This is the front horn on the snout of a toy dinosaur for ages 8 and up. It points at faces and gets knocked, so it must not be able to stab, and it must not pull out in play.

Datum: the centre of the horn's seat (the underside of its root), 1.8 mm clear of the skull's surface. Measure height outward along the horn's line, and across it toward the forehead.

- The skull closes from left and right on a pocket 5.75 mm wide (across) and 2.9 mm thick, open at its inner end.
- A 3 mm peg crosses the pocket 6.3 mm below the datum.
- A face shell is then slid on over the standing horn, along its line. Its slot is 4.7 mm wide and starts 7.1 mm ahead of the datum.
- A second horn shares the slot, from 10.7 mm behind the datum.
- Horn height 20 to 30 mm.
- 60,000 needed yearly.

A horn this slim ends in a tip about 1.5 x 1 mm, which in a rigid plastic would be a spike. Moulded in soft TPE, it bends away instead.

The root is an ellipse 11.3 x 4.2 mm, which leaves 0.25 mm a side in the face shell's slot, so the shell slides over without dragging. From there the horn narrows and curves to about 25 mm high.

Below the seat it becomes a flat tang, 5.6 mm wide and 2.8 mm thick, that drops into the skull's pocket. An eye of 2.8 mm stretches over the 3 mm peg, so a pull on the horn is held by the peg and not by friction. The tang's inner corners are rounded to 1.8 mm.

The mould parts down the middle plane, where the horn is thickest, and feeds the end of the tang, so the gate mark is hidden in the skull. Three shallow grooves each side and a barb are decoration.

The model, in CadQuery:

```python
"""Large nose horn, drawn in the whole toy's side view: x toward the tail, y up, z to the toy's left. The brief's datum is at NOSE_AT, and its height runs along NOSE_WAY, forward and up."""

from math import hypot
import cadquery as cq

PEG = 3.0
CRUSH = 0.2

NOSE_AT, NOSE_WAY = (-77.5, 53.6), 135  # the horns stand along this line, and the face armour goes on over them
TANG_WIDE, TANG_THICK, TANG_EYE = 5.6, 2.8, 6.3  # each horn's tang lies between the skull's halves, with a peg through its eye
LARGE_HORN = [(-81.5, 49.6, -73.5, 57.6, 4.2), (-85.8, 52.9, -79, 61, 4), (-90, 56.8, -85, 63.8, 3.3), (-94, 62.3, -90.3, 66.9, 2.4), (-96.5, 69.6, -95.2, 70.4, 1)]  # front edge, back edge, thickness

barb = [(-88.9, 67), (-88.9, 65), (-83.5, 63.5), (-83.5, 67)]
ripples = [(-77.4, 56.2), (-78.5, 57.1), (-79.6, 58)]  # middles

sections = []
for x0, y0, x1, y1, thick in LARGE_HORN:
    chord = cq.Vector(x1 - x0, y1 - y0, 0)
    middle = cq.Vector((x0 + x1) / 2, (y0 + y1) / 2, 0)
    sections.append(cq.Wire.makeEllipse(chord.Length / 2, thick / 2, middle, cq.Vector(-chord.y, chord.x, 0), chord))
horn = cq.Workplane(obj=cq.Solid.makeLoft(sections))

top, bottom = 0.3, -TANG_EYE - TANG_WIDE / 2
tang = (
    cq.Workplane("XY", origin=(*NOSE_AT, 0))
    .transformed(rotate=(0, 0, NOSE_WAY))
    .moveTo((top + bottom) / 2, 0)
    .rect(top - bottom, TANG_WIDE)
    .moveTo(-TANG_EYE, 0)
    .circle((PEG - CRUSH) / 2)
    .extrude(TANG_THICK / 2, both=True)
    .edges("|Z")
    .edges(">(1,-1,0)")
    .fillet(1.8)
)
horn = horn.union(tang)
horn = horn.cut(cq.Workplane("XY").polyline(barb).close().extrude(3, both=True))

for x, y in ripples:
    for way in (1, -1):
        plane = cq.Plane(origin=(x, y, way * 2.5), xDir=(1, 1, 0), normal=(0, 0, -way))
        horn = horn.cut(cq.Workplane(plane).rect(hypot(2.8, 2.8), 0.8).extrude(1, taper=3))

result = horn
```
